- Leads the wires through the middle of a robot joint and turns with the joint's output, at up to 30 rpm. Around it a hollow motor shaft, bore 21.5, turns at 3,000 rpm.
- It also carries an encoder ring back to the circuit board, so it must run true.
- Positions along the axis, from the joint's seam:
  - press seat in an aluminium flange, Ø16.95, from 4 to 21.5
  - split nylon bush for the wires, Ø14.5 outside, in the tube's bore from 4 to 8.5; it is closed round them once the plug is through, and its 0.3 barb catches behind the flange's lip, in the chamfer of the tube's end
  - ball bearing, bore 17, from 102.4 to 106.4
  - encoder ring, bore 17, held by a set screw; its inner lip rests on the tube's end at 118.4
- Six wires twist inside. Their finished plug, 12.5 at its widest, must pass.
- 6,000 a year.

The plug sets the inside and the bearing the outside: a 14.5 bore passes 12.5 with room to turn it, and leaves 1.25 of wall under a 17 mm bearing.

Stainless tube drawn to 17.2 x 14.5, sawn and faced to 114.4, does this without boring a long hole. That is no usual stock size, so it is drawn to order; 6,000 a year take about 700 m. It won't rust against the wires. I grind the outside to 16.99, every pass over the whole length, so press seat, bearing seat and encoder seat share one axis. That gives 0.04 of interference in the flange over 17.5 of length, and a sliding fit in the bearing and the ring. The gap to the motor shaft is 2.25 all round.

Every edge is broken by 0.3, for the wires inside and for the press fit outside. In the flange, the inside chamfer also makes room for the bush's barb.

The model, in CadQuery:

```python
"""Large cable tube."""

import cadquery as cq

EDGE = 0.3  # broken edge
CLOSE = 0.01  # the tube's outside is ground so far under 17, to slide into the bearing and the encoder ring

# output flange and cable tube
flange_t = 6
tube = 17
tube_bore = 14.5
# hat-type strain wave reducer, size 25
gear_l = 34
# gear plate
plate_t = 7.5
# frameless motor and its housing
stack = 20
end_turn = 6
rear_bearing = (30, 42, 7, 36)  # bore, outside, width, outside of the inner ring
groove_w = 0.8  # of the retaining rings that fix the rear bearing
# brake, encoders and board
brake_l = 14
pillar = 14

LAND = 1.5
SENSOR_GAP = 1.4
RING_LIP = 1

# levels of the joint's stack from the seam to the board
z_spline = flange_t + gear_l
z_tube = flange_t / 2 + 1
z_floor = z_spline + plate_t
z_stack = z_floor + 1 + end_turn
z_roof = z_stack + stack + end_turn + 1.5
z_rear = z_roof + LAND + groove_w  # rear bearing
z_lip = z_rear + rear_bearing[2]
z_brake = z_lip + LAND
z_pillar = z_brake + brake_l
z_board = z_pillar + pillar
z_rings = z_board - SENSOR_GAP

result = (
    cq.Workplane("XY", origin=(0, 0, z_tube))
    .circle((tube - CLOSE) / 2)
    .circle(tube_bore / 2)
    .extrude(z_rings - RING_LIP - z_tube)
    .faces("<Z or >Z")
    .edges()
    .chamfer(EDGE)
)
```
